Eight wells of a microplate are filled at once from a washing head, each through one of these, which makes 8,000 a year. It sits in a 0.85 mm hole in the head's acetal underside; 4.4 mm up, the hole opens into a 4 mm feed gallery, whose roof is 8 mm up at that point and from which air must escape, and 3.1 mm beside it a suction needle ends 19.8 mm below the underside. When the suction needle stands on the floor of a well 13 mm deep, this part must still end above the rim, while a pump sends 0.2 l/min of buffer, water or 70% ethanol through all eight.

A plain piece of tube does the whole job, so it is cut from 316 stainless stock, which withstands salt buffers, then tumbled to deburr its ends and passivated.

The bore is 0.5 mm. Eight of them add up to 1.57 mm², an eighth of the gallery's 12.6 mm², so the needles and not the gallery govern how the flow divides. At 25 ml/min the liquid leaves at 0.42 ml/s / 0.196 mm² = 2.1 m/s.

The length of 13 mm divides in two. Below the head 5.8 mm stand out, which ends 14 mm above the suction tip and 1 mm above the deepest rim. The other 7.2 mm reach through the gallery to 0.8 mm below its roof, where air collects, so the needle carries it off.

With 0.9 mm outside, the tube is 0.05 mm larger than its hole and holds and seals by that press. How well acetal keeps its grip is to be tested.

CAD program (CadQuery, mm):

```python
"""Dispense needle, its lower end at z = 0; the head's underside comes at z = 5.8."""

import cadquery as cq

# diameter, wall, length
jet_d, jet_wall, jet_l = 0.9, 0.2, 13


def make_tube(d, bore, length):
    """A plain tube, up from z = 0."""
    return cq.Workplane("XY").circle(d / 2).circle(bore / 2).extrude(length)


result = make_tube(jet_d, jet_d - 2 * jet_wall, jet_l)
```
